- Closes the rear ends of two air cylinders side by side. Datum: the housing's end face, midway between the cylinders; plus is outward.
- Cylinder axes at ±19 mm. Each housing bore is 29 mm to -3.2, then 26.7 mm to -4.9. A lead-in opens its mouth to 30.2 mm and ends at -1.04.
- Housing threads for the cover: two M4, 9 mm deep, midway between the cylinders, 4.5 mm above and below the axes.
- Cylinder liners: 23.92 mm rims ending at -0.2, to be supported from outside.
- Pistons: 19.7 mm, with 18 mm noses, 1.3 mm long, that reach +2.4 and must not touch in service. At assembly one piston is pushed against the cover, which must stop it at +3 to time the gear.
- Two air fittings, 8.1 mm across, at 32 mm to one side, 16 mm above and below the axes.
- Pressure: up to 8 bar, in one cylinder at a time.
- Must stay tight when it flexes; washed down outside.
- 1,500 a year.

Pressure on one side only is the hard case: 0.8 × 661 = 528 N, 19 mm off centre. A flat gasket would open as the cover tilts. I seal radially instead, with an O-ring round a skirt in each bore, so a small lift does no harm.

Each skirt is 26.6 mm outside and 24 mm inside, where it carries the liner's rim. A 28.9 mm step behind it pushes the O-ring home.

Two M4 screws sit between the bores. With the cover tipping about its far end, they share 528 × 53.5/34.5 = 819 N.

Pockets 3 mm deep leave 0.6 mm in front of the pistons and 3.9 mm of metal behind them, 3.1 mm at the thinnest, aslant from a pocket's edge to the rounded outside. I choose 7075-T6 for that thin floor and the 1.3 mm skirts. The 31 mm width passes the fittings with 1 mm to spare. It is milled from flat bar, the rounded side first.

CAD program (CadQuery, mm):

```python
"""Rear cover. Lies flat, its skirts downward."""

import cadquery as cq

BORE_Y = 19
HOLE_CHAMFER = 0.3
PLAY = 0.05
SKIRT_BORE_D = 24  # it carries a liner's rim
SLEEVE_D = 29
REAR_D, REAR_T, REAR_EDGE_R = 31, 6.9, 8
REAR_POCKET_D, REAR_POCKET_DEPTH = 20.5, 3
REAR_SKIRT_D, REAR_SKIRT_L = 26.6, 4.6  # the skirts seal radially, so the cover may flex under pressure
REAR_STEP_D, REAR_STEP_L = SLEEVE_D - 2 * PLAY, 1.1  # the steps push the O-rings past their lead-ins
REAR_SCREW_H = 4.5
REAR_HOLE_D = 4.5
REAR_CBORE_D = 7.5
REAR_CBORE_DEPTH = 4.2


def half_section(outline):
    """The half section of a round piece, from corners (diameter, z)."""
    return cq.Workplane("XZ").polyline([(d / 2, z) for d, z in outline]).close()


ends = [(SKIRT_BORE_D, HOLE_CHAMFER - REAR_SKIRT_L), (SKIRT_BORE_D + 2 * HOLE_CHAMFER, -REAR_SKIRT_L),
        (REAR_SKIRT_D - 2 * HOLE_CHAMFER, -REAR_SKIRT_L), (REAR_SKIRT_D, HOLE_CHAMFER - REAR_SKIRT_L)]
skirt = half_section(
    [(SKIRT_BORE_D, 0), *ends, (REAR_SKIRT_D, -REAR_STEP_L), (REAR_STEP_D, -REAR_STEP_L), (REAR_STEP_D, 0)]
).revolve(360, (0, 0, 0), (0, 1, 0))

cover = (
    cq.Workplane("XY", origin=(0, 0, -REAR_EDGE_R))
    .slot2D(2 * BORE_Y + REAR_D, REAR_D)
    .extrude(REAR_EDGE_R + REAR_T)
    .faces(">Z").edges().fillet(REAR_EDGE_R)
    .cut(cq.Workplane("XY").rect(4 * BORE_Y, 2 * REAR_D).extrude(-2 * REAR_EDGE_R))
)
pockets = (
    cq.Workplane("XY")
    .pushPoints([(BORE_Y, 0), (-BORE_Y, 0)])
    .circle(REAR_POCKET_D / 2)
    .extrude(REAR_POCKET_DEPTH)
)
cover = cover.cut(pockets)
for x in (BORE_Y, -BORE_Y):
    cover = cover.union(skirt.translate((x, 0, 0)))

result = (
    cover.faces(">Z").workplane(origin=(0, 0, REAR_T))
    .pushPoints([(0, way * REAR_SCREW_H) for way in (1, -1)])
    .cboreHole(REAR_HOLE_D, REAR_CBORE_D, REAR_CBORE_DEPTH)
)
```
